A mower engine turns at 3,000 rpm and must drive a generator at 3,750 rpm through one A-section V-belt, 13 × 8 mm. The generator's pulley has a pitch diameter of 80 mm. You are designing the one on the crankshaft.

The shaft is 25 mm with an 8 × 7 mm key. The pulley fills the 22 mm between the shaft's 30 mm shoulder above and the cutter's hub below, whose face is 42 mm across. One bolt at the shaft's end clamps the whole stack with about 25 kN. The key overlaps the pulley by 12 mm at full width, and stands 3 mm out of the shaft.

The generator takes about 8 N m from the crankshaft. A guard round the belt leaves a radius of 60 mm. Dust and clippings get in. 400 a year.

The speeds ask for a pitch diameter of 80 × 3,750 / 3,000 = 100 mm. With 3.3 mm of rim above the pitch line the outside is 106.6 mm, inside the guard. At this diameter an A groove has a 34° angle; it is 13 mm wide at the rim and 12 mm deep, so the 8 mm belt wedges on its flanks and never touches the floor.

I choose aluminium 6061-T6, turned from bar: it machines fast and doesn't rust. Bare, though, its flanks would wear hollow in the dust that the belt grinds into them, and the belt would sink and slip. So the groove must be hard-anodised, 50 µm thick, with the bore, keyway and both faces masked to keep their sizes. The clamped ring at the shoulder, 30 mm outside and 26 inside the bore's chamfer, is 160 mm² without the keyway's gap, so 25 kN gives 156 MPa, under 60% of the yield. The key sees 8,000 / 12.5 / (12 × 3) = 18 MPa.

The bore is 25 mm and the keyway is broached right through. Both faces are flat and 22 mm apart, because they locate the cutter's hub.

CAD program (build123d, mm):

```python
"""Engine pulley."""

import math
from build123d import *

LOW = (Align.CENTER, Align.CENTER, Align.MIN)
ENGINE_SHAFT = 25
ENGINE_KEY = (8, 7, 45)
PULLEY_W = 22
PULLEY_DS = (100, 80)
BELT_W = 13
BELT_ABOVE = 3.3


def outline(points):
    """A face through corners (x, y) or (x, y, corner radius); an entry [x, y] is a point on an arc between its neighbours."""
    with BuildSketch() as face:
        with BuildLine():
            for before, here, after in zip(points[-1:] + points[:-1], points, points[1:] + points[:1]):
                if isinstance(here, list):
                    ThreePointArc(before[:2], tuple(here), after[:2])
                elif not isinstance(after, list):
                    Line(here[:2], after[:2])
        make_face()
        for x, y, radius in (p for p in points if len(p) == 3):
            fillet(face.vertices().sort_by_distance((x, y, 0))[0], radius)
    return face.sketch


def keyway_top(bore, key):
    """From the axis to the floor of a hub's keyway, DIN 6885."""
    return bore / 2 + {5: 2.3, 6: 2.8, 8: 3.3}[key[0]]


def keyed(blank, bore, key, low, high):
    """The blank with a chamfered bore along z and a keyway toward +x."""
    with BuildPart() as piece:
        add(blank)
        with Locations((0, 0, low)):
            Cylinder(bore / 2, high - low, align=LOW, mode=Mode.SUBTRACT)
        chamfer([e for e in piece.edges().filter_by(GeomType.CIRCLE) if abs(e.radius - bore / 2) < 0.01], 0.5)
        with Locations((0, 0, low)):
            Box(keyway_top(bore, key), key[0], high - low, align=(Align.MIN, Align.CENTER, Align.MIN), mode=Mode.SUBTRACT)
    return piece.part


def flipped(points, side):
    return [type(p)((p[0], side * p[1], *p[2:])) for p in points]


GROOVE_DEPTH, GROOVE_ANGLE = 12, 17  # a side: ISO 4183 asks 34 degrees of A pulleys up to 118


def groove_floor():
    return BELT_W / 2 - GROOVE_DEPTH * math.tan(math.radians(GROOVE_ANGLE))


pitch_d = PULLEY_DS[0]
bore = ENGINE_SHAFT
key = ENGINE_KEY

rim, half = pitch_d / 2 + BELT_ABOVE, PULLEY_W / 2
side = [(0, half), (rim - 0.5, half), (rim, half - 0.5), (rim, BELT_W / 2), (rim - GROOVE_DEPTH, groove_floor())]
with BuildPart() as blank:
    revolve(Plane.XZ * outline(side + flipped(side, -1)[::-1]), Axis.Z)

result = keyed(blank.part, bore, key, -half, half)
```
